Oil and current reach a deck machine through four bulkhead connectors at its rear. This part holds them on the end beam.

- Connectors: three oil couplings and one electric socket, each with an M36 x 2 thread 25 mm long and a hexagon 50 mm over corners.
- Behind them the beam has four 50 mm hose holes in a level row, 100 mm apart. Rubber liners leave 44 mm clear.
- The beam's face is flat and 350 mm high, with a 10 mm wall. The row lies 125 mm below its top edge.
- Hose nuts, 42 mm over corners, must be tightened on the connectors' tails, which cannot be reached once they are inside the beam.
- Oil at 250 bar; crews drag and pull the hoses.
- Salt spray. Ten a year.

The hose nuts decide the layout: they have to be tightened in the open. All four connectors therefore sit in one removable plate. The hoses are made up to it first, and then it is screwed to the beam.

S355 plate, laser-cut, drilled and tapped, needs no tooling for ten pieces. At 25 mm thick it gives the M36 x 2 threads their whole length, so no lock nuts are needed behind. The threads lie 100 mm apart, in line with the beam's holes, which leaves 50 mm between the hexagons for a spanner.

The plate is 460 x 120 mm. Four M10 screws stand at its corners, 420 x 80 mm apart, clear of the hose holes, and hold in the beam's 10 mm wall. The corners are rounded to 15 mm, and the outline's edges are broken for paint and hands.

The part in CadQuery (millimetres):

```python
"""Bulkhead plate."""

import cadquery as cq

CHEEK = 25
EDGE_BREAK = 0.5  # plates up to a length of 300 are tumbled, and longer ones have their cut edges ground off
CLEAR = {6: 6.6, 8: 9, 10: 11, 12: 13.5, 16: 17.5, 20: 22, 30: 33}  # ISO 273 medium
SUPPLY_Y = (-150, -50, 50, 150)  # cable, drain, return, pressure
BULKHEAD, BULKHEAD_SCREWS = (460, 120), [(y, z) for y in (-210, 210) for z in (-40, 40)]


def make_bulkhead_plate():
    """Tapped M36 x 2. The hoses are made up to its couplings before it is screwed on."""
    return (
        cq.Workplane("YZ")
        .rect(*BULKHEAD)
        .extrude(CHEEK)
        .edges("|X")
        .fillet(15)
        .faces("<X or >X")
        .edges()
        .chamfer(EDGE_BREAK)
        .faces(">X")
        .workplane(origin=(0, 0, 0))
        .pushPoints([(y, 0) for y in SUPPLY_Y])
        .hole(36)
        .faces(">X")
        .workplane(origin=(0, 0, 0))
        .pushPoints(BULKHEAD_SCREWS)
        .hole(CLEAR[10])
    )


result = make_bulkhead_plate()
```
